This part joins a 2.8 kg servo motor to the rear face of a slide's base, in line with the feed screw. From the screw's axis, the base offers M6 threads at ±50 mm, 13 and 35 below, and 6 mm dowels at ±50, 24 below. The motor has an 80 mm square flange, 8 thick, a 70 mm pilot and four M6 clearance holes on a 90 mm circle at 45 degrees; its peak torque is 7.2 N m. A cable tray is screwed on from behind at ±49, 7 and 19 above, and the base's earth wire ends here. The table lies 44 below. A cover moves 45 above, carried by 16 mm rods centred at ±66, 37 above. Coolant can get in. We build 60 a year.

The load is only motor weight and 7.2 N m, so position and access set the shape. I use 14 mm C45 flat bar, milled, bored and zinc plated. M6 × 20 screws through the motor's 8 mm flange then have 12 mm of thread.

The plate is 112 mm wide. Its screws to the base stand at ±50, so their 10 mm heads clear the motor's flange by 5 mm and the plate can stay when the motor comes off. One dowel hole is round and the other a slot, which takes up the error in pitch.

It reaches from 43 below the axis to 42 above, 1 mm off the table and 3 mm under the cover. The top corners are cut back by 12 mm, which leaves 4.2 mm to the moving rods where square corners would leave 2.

The 70 mm bore would hold coolant, so a 5 mm hole drains it downward. The earth wire gets an M5 thread in the side.

The model, in FreeCAD:

```python
"""Feed motor plate. Origin: on the screw's axis, in the face toward the base."""

import FreeCAD as App
import Part
from FreeCAD import Vector
from math import cos, radians, sin, tan

PITCH = {4: 0.7, 5: 0.8, 6: 1, 8: 1.25, 10: 1.5}
TAP_DRILL = {4: 3.3, 5: 4.2, 6: 5, 8: 6.8, 10: 8.5}
CLEARANCE = {4: 4.5, 5: 5.5, 6: 6.6, 8: 9, 10: 11}
DRILL_POINT = 140
LEAD_IN = 0.5
SLIP = 0.03
FLOAT = 0.5  # a slot lets its dowel move so far each way
UP = Vector(0, 0, 1)
AFT = Vector(-1, 0, 0)
NEAR = Vector(0, -1, 0)
BOTH = (-1, 1)
SCREW_Z = 44
PLATE_T = 20
BASE_X, BASE_L = -PLATE_T, 426
BASE_END = BASE_X - BASE_L
FOOT_W = 112
FEED_PLATE_T, FEED_PLATE_ZS, FEED_PLATE_CHAMFER = 14, (1, 86), 12
FEED_PLATE_SCREW_Y, FEED_PLATE_SCREW_ZS, FEED_PLATE_DOWEL_Z, FEED_PLATE_DRAIN = 50, (9, 31), 20, 5
FEED_PILOT = 70
FEED_PCD = 90
TRAY_SCREW_Y, TRAY_SCREW_ZS = 49, (51, 63)
BASE_EARTH = (BASE_END - FEED_PLATE_T / 2, FOOT_W / 2, 41)


def toward(place, way):
    """A place whose z axis points along way."""
    return App.Placement(place, App.Rotation(Vector(0, 0, 1), way))


def through_holes(d, places, way, depth):
    return [Part.makeCylinder(d / 2, depth, place, way) for place in places]


def tapped(size, place, way, depth):
    """A blind hole: thread, drilled length and point."""
    r = TAP_DRILL[size] / 2
    drilled = depth + 3 * PITCH[size]
    thread = Part.makeCylinder(size / 2, depth, place, way)
    drill = Part.makeCylinder(r, drilled, place, way)
    point = Part.makeCone(r, 0, r / tan(radians(DRILL_POINT / 2)), place + way * drilled, way)
    return thread.multiFuse([drill, point]).removeSplitter()


def bore_with_lead_in(d, depth, angle=360):
    """A bore from its mouth at the origin, along z."""
    r = d / 2
    lead_in = Part.makeCone(r + LEAD_IN, r, LEAD_IN, Vector(0, 0, 0), UP, angle)
    bore = Part.makeCylinder(r, depth - LEAD_IN, Vector(0, 0, LEAD_IN), UP, angle)
    return lead_in.fuse(bore).removeSplitter()


def slot_with_lead_in(d, depth):
    """A slot from its mouth at the origin, along z, with its length along y."""
    r = d / 2
    section = [(-r - LEAD_IN, 0), (-r, LEAD_IN), (-r, depth), (r, depth), (r, LEAD_IN), (r + LEAD_IN, 0)]
    points = [Vector(x, -FLOAT, z) for x, z in section]
    middle = Part.Face(Part.makePolygon(points + points[:1])).extrude(Vector(0, 2 * FLOAT, 0))
    end = bore_with_lead_in(d, depth, 180).translated(Vector(0, FLOAT, 0))
    other_end = end.rotated(Vector(0, 0, 0), UP, 180)
    return middle.multiFuse([end, other_end]).removeSplitter()


def dowelled(d, places, way, depth):
    """For a pair of dowels, in the piece that is lifted off: a round hole, and a slot along their line for the error of the pitch."""
    return [
        bore_with_lead_in(d + SLIP, depth).transformed(toward(places[0], way).toMatrix()),
        slot_with_lead_in(d + SLIP, depth).transformed(toward(places[1], way).toMatrix()),
    ]


def ring(pcd, angles):
    """Places (y, z) on a bolt circle."""
    return [(pcd / 2 * cos(radians(a)), pcd / 2 * sin(radians(a))) for a in angles]


CORNERS = (45, 135, 225, 315)
FEED_PLATE_SCREWS = [(s * FEED_PLATE_SCREW_Y, z) for s in BOTH for z in FEED_PLATE_SCREW_ZS]
TRAY_SCREWS = [(s * TRAY_SCREW_Y, z) for s in BOTH for z in TRAY_SCREW_ZS]
FEED_PLATE_HOLES = [
    *through_holes(CLEARANCE[6], [Vector(0, y, z - SCREW_Z) for y, z in FEED_PLATE_SCREWS], AFT, FEED_PLATE_T),
    *dowelled(6, [Vector(0, s * FEED_PLATE_SCREW_Y, FEED_PLATE_DOWEL_Z - SCREW_Z) for s in BOTH], AFT, FEED_PLATE_T),
    # through threads, at their full diameter
    *through_holes(6, [Vector(0, y, z) for y, z in ring(FEED_PCD, CORNERS)], AFT, FEED_PLATE_T),
    *through_holes(5, [Vector(0, y, z - SCREW_Z) for y, z in TRAY_SCREWS], AFT, FEED_PLATE_T),
    tapped(5, Vector(BASE_EARTH[0] - BASE_END, BASE_EARTH[1], BASE_EARTH[2] - SCREW_Z), NEAR, 10),
    *through_holes(FEED_PLATE_DRAIN, [Vector(-FEED_PLATE_T / 2, 0, FEED_PLATE_ZS[0] - SCREW_Z)], UP,
                   SCREW_Z - FEED_PLATE_ZS[0] - FEED_PILOT / 2 + 1),
]

half = [(FOOT_W / 2, FEED_PLATE_ZS[0]), (FOOT_W / 2, FEED_PLATE_ZS[1] - FEED_PLATE_CHAMFER),
        (FOOT_W / 2 - FEED_PLATE_CHAMFER, FEED_PLATE_ZS[1])]
FEED_PLATE_OUTLINE = [Vector(0, y, z - SCREW_Z) for y, z in half + [(-y, z) for y, z in reversed(half)]]

plate = Part.Face(Part.makePolygon(FEED_PLATE_OUTLINE + FEED_PLATE_OUTLINE[:1])).extrude(AFT * FEED_PLATE_T)
pilot = bore_with_lead_in(FEED_PILOT, FEED_PLATE_T)
plate = plate.cut(pilot.transformed(toward(Vector(-FEED_PLATE_T, 0, 0), Vector(1, 0, 0)).toMatrix()))
for hole in FEED_PLATE_HOLES:
    plate = plate.cut(hole)

result = plate.removeSplitter()
Part.show(result)
```
